Flat forks, 2.6 × 0.4 mm, stand on a board's rear face at x ±1.6 and ±4.8, z ±6.5 mm; this block (1,000,000 a year, class V-0) steadies them, shuts the 1.6 mm board into its housing, and guides a wire cap that slides on from behind and seats at y 2.3 mm. Measured from the centre of that face, the housing's room is 14.8 × 18 mm, with 7 mm high windows in its side walls from y −2.7 to −1.3 mm, their rear edges leaning 15 degrees, and the board is notched from x ±5.2 mm outward, 5.0 mm high on the right and 4.0 mm on the left. The cap has side openings from x ±5.9 mm outward, 9.5 mm high on the right and 8.5 mm on the left, and drawing it off must not pull the block out.

The block must snap in without fasteners, so it is moulded in polycarbonate V-0, shaped to come out of a plain two-part tool.

A 1.2 mm plate on two rails stands on the board. Slots of 2.8 × 0.6 mm steady the forks and leave their prongs room to spread. Two chamfered posts, 9.2 and 8.2 mm high, guide the cap and fit its openings one way only.

The barbs stand 0.65 mm proud and hook 0.55 mm into the windows. Their arms pass through the board's notches and are also unequal, 4.6 and 3.6 mm. I root them inside the posts, between slits, which makes them 6.6 mm long. At 1.2 mm thickness the strain is 1.5 × 1.2 × 0.55 / 6.6² = 2.3 %. Rooted at the plate's rear face they would have 3.8 mm and 6.9 %. The barbs' 15 degree undercut matches the windows, so a pull draws them outward.

The model, in FreeCAD:

```python
"""Terminal block. The centre of the board's rear face lies at y = 18.3."""

import FreeCAD as App
import Part
from FreeCAD import Vector
from math import radians, tan

DRAFT, WALL, PLAY = 0.5, 1.2, 0.2
BLEND = 0.3
LEAD = 0.25  # lead-in of the slots that the forks enter
SHUT = 3  # lean of the edges along which the halves of a mould shut on each other
SLIT = 1.0
BODY_W = 17.2
BOX_H = 20.4
INNER_Z = BOX_H / 2 - WALL
UNDERCUT = 15
BOARD_T = 1.6
BOARD_Y = 16.7
BOARD_BACK = BOARD_Y + BOARD_T
BLOCK_BACK, IDC_ROW, IDC_PITCH, IDC_RAIL = 20.6, 6.5, 3.2, 2.8
IDC_T = 0.4
IDC_W = 2.6
IDC_AT = {pin: ((1.5 - k) * IDC_PITCH, z) for z, row in ((IDC_ROW, (4, 5, 3, 6)), (-IDC_ROW, (1, 2, 7, 8))) for k, pin in enumerate(row)}
ARM_H = {1: 4.6, -1: 3.6}  # the sides differ, so that the block fits the board, and the cap the block, one way only
POST_X, POST_T, POST_LEG, POST_END, POST_LEAD = 7.3, 1.2, 1.05, 26.2, 0.7
BARB, BARB_L, BARB_Y, ARM_ROOT, ARM_SLIT = 0.65, 1.0, 16.8, 23.4, 1.25  # arms and slits taper, and have their sizes at the board's back
GATE_GAP = 0.7  # between the block's top edge and the housing, for the gate's vestige
POST_H = {s: height + 2 * (ARM_SLIT + POST_LEG) for s, height in ARM_H.items()}


def both(size):
    return -size / 2, size / 2


def lean(length, angle=DRAFT):
    """What the draft takes from a face over this length."""
    return length * tan(radians(angle))


def prism(points, direction):
    """The polygon through these points, extruded."""
    return Part.Face(Part.makePolygon(points + points[:1])).extrude(direction)


def lead_in(y, z, gap, width):
    """A V groove across a front face, which leads a row of strips into slots of this gap."""
    profile = [(0, gap / 2 + LEAD), (0, -gap / 2 - LEAD), (LEAD, -gap / 2), (LEAD, gap / 2)]
    return prism([Vector(-width / 2, y + dy, z + dz) for dy, dz in profile], Vector(width, 0, 0))


def arm_slit(s, t):
    """A slit beside an arm of the terminal block, with its wide end at the front."""
    front = BARB_Y - BARB_L
    edge, flare = ARM_H[s] / 2, lean(BOARD_BACK - front, SHUT)
    inner = POST_X - POST_T - SLIT - lean(BLOCK_BACK - front, SHUT)
    ends = []
    for y in (front, ARM_ROOT):
        inset = lean(y - front, SHUT)
        x0, x1 = s * (inner + inset), s * (BODY_W - inset)
        z0, z1 = t * (edge - flare + inset), t * (edge + ARM_SLIT + flare - inset)
        corners = [(x0, z0), (x1, z0), (x1, z1), (x0, z1), (x0, z0)]
        ends.append(Part.makePolygon([Vector(x, y, z) for x, z in corners]))
    return Part.makeLoft(ends, True, True)


def pad(xs, ys, zs, draft=0):
    """A block between these bounds; with a draft it narrows towards +Y from its full size."""
    (x0, x1), (y0, y1), (z0, z1) = sorted(xs), ys, zs
    inset = lean(y1 - y0, draft)
    return Part.makeWedge(x0, y0, z0, z0 + inset, x0 + inset, x1, y1, z1, z1 - inset, x1 - inset)


inner, front, barb_front = POST_X - POST_T, BLOCK_BACK - WALL, BARB_Y - BARB_L
catch = BARB_Y - BARB * tan(radians(UNDERCUT))

# plate, and two rails that stand on the board
block = pad(both(2 * POST_X), (front, BLOCK_BACK), (PLAY - INNER_Z, INNER_Z - GATE_GAP))
rails = [
    Part.makeBox(2 * POST_X, front - BOARD_BACK, IDC_RAIL, Vector(-POST_X, BOARD_BACK, z - IDC_RAIL / 2))
    for z in (IDC_ROW, -IDC_ROW)
]
block = block.fuse(rails).removeSplitter()

# slots that steady the forks and leave their prongs free to spread
slot_w, slot_t = IDC_W + PLAY, IDC_T + PLAY
slots = [
    Part.makeBox(slot_w, BLOCK_BACK - BOARD_BACK, slot_t, Vector(x - slot_w / 2, BOARD_BACK, z - slot_t / 2))
    for x, z in IDC_AT.values()
]
block = block.cut(slots)
for s in (1, -1):
    block = block.cut(lead_in(BOARD_BACK, s * IDC_ROW, slot_t, 3 * IDC_PITCH + slot_w))

for s, height in ARM_H.items():
    # chamfered post that guides the cap; two tapered slits free a barbed arm that hangs from its end
    block = block.cut(pad((s * (inner - SLIT), s * POST_X), (front, BLOCK_BACK), both(height + ARM_SLIT)))
    post = pad((s * inner, s * POST_X), (front, POST_END), both(POST_H[s]), DRAFT)
    rim = [e for e in post.Edges if e.CenterOfMass.y > POST_END - 0.001]
    rim.sort(key=lambda e: s * e.CenterOfMass.x)
    post = post.makeChamfer(POST_LEAD, rim[:-1])  # all but the outer edge
    arm = [(inner, front), (inner, barb_front), (POST_X, barb_front), (POST_X + BARB, BARB_Y - BLEND), (POST_X + BARB, BARB_Y), (POST_X, catch), (POST_X, front)]
    arm_h = height + ARM_SLIT
    barbed_arm = prism([Vector(s * x, y, -arm_h / 2) for x, y in arm], Vector(0, 0, arm_h))
    block = block.fuse(post).fuse(barbed_arm).removeSplitter()
    for t in (1, -1):
        block = block.cut(arm_slit(s, t))

result = block.removeSplitter()
Part.show(result)
```
